We have a wired-glass pane, 266 x 496 x 7 mm, to hold against the inside of a steel door. The door's window is 250 x 480 mm with 12 mm corner radii. Foam tape 8 mm wide lies on both sides of the pane's edge. Design what presses the pane home.

Ten M5 studs are welded to the door. From the window's centre, eight stand 140 mm to either side, at 80 and 240 mm above and below. Two more stand 255 mm below, 70 mm to either side, and carry the pane's weight. Spacers on all ten end 11 mm behind the door's sheet, and the studs reach 9 mm past them. Welding may put a stud 0.5 mm out of place.

On one side a latch pocket's wall stands 149.5 mm from the centre. Someone may push on the glass from outside with 150 N. Indoor use, 200 a year.

The pane needs even pressure along its whole edge, and the spacers already fix how far it is squeezed. A flat one-piece frame is enough. It is laser-cut from 3 mm DC01 and powder-coated.

Its opening repeats the door's, 250 x 480 mm with 12 mm corners, so it covers the 8 mm tape and hides none of the view. The border is 23 mm wide, which takes it past the studs and leaves 5 mm of steel outside each hole. Overall it measures 296 x 526 mm and clears the latch pocket by 1.5 mm.

The ten holes are 6 mm, which gives an M5 stud 0.5 mm of play each way. Sheet of 3 mm leaves 6 mm of stud for a nut.

The top bar has the longest span, 280 mm between studs. If it takes a quarter of the 150 N push, it sees 37.5 x 280 / 4 / 34.5 mm³ = 76 MPa. A push close to the top edge gives more and is to be tested.

The part in OpenSCAD (millimetres):

```openscad
// Window frame.

$fn = 96;

T = 3;
CLEAR = 5.5;  // clearance hole for M5
WELD_PLAY = 0.5;  // added to a hole that has to find a welded stud
WINDOW_W = 250;
WINDOW_H = 480;
WINDOW_R = 12;
LAP = 8;
FRAME_W = 23;
SLEEVE = 14;
SILL = [for (x = [-70, 70]) [x, WINDOW_H / 2 + LAP + SLEEVE / 2]];  // the pane stands on these two studs
STUDS = concat([for (x = [-140, 140], z = [-240, -80, 80, 240]) [x, z]], SILL);  // z counts downward
eps = 0.01;

module rounded_rectangle(w, h, r) {
    offset(r = r)
        square([w - 2 * r, h - 2 * r], center = true);
}

// A flat frame round an opening of w x h.
module border(w, h, r, wide, thick) {
    linear_extrude(height = thick)
        difference() {
            rounded_rectangle(w + 2 * wide, h + 2 * wide, r);
            rounded_rectangle(w, h, r);
        }
}

difference() {
    border(WINDOW_W, WINDOW_H, WINDOW_R, FRAME_W, T);
    for (p = STUDS)
        translate([p[0], p[1], -eps])
            cylinder(d = CLEAR + WELD_PLAY, h = T + 2 * eps);
}
```
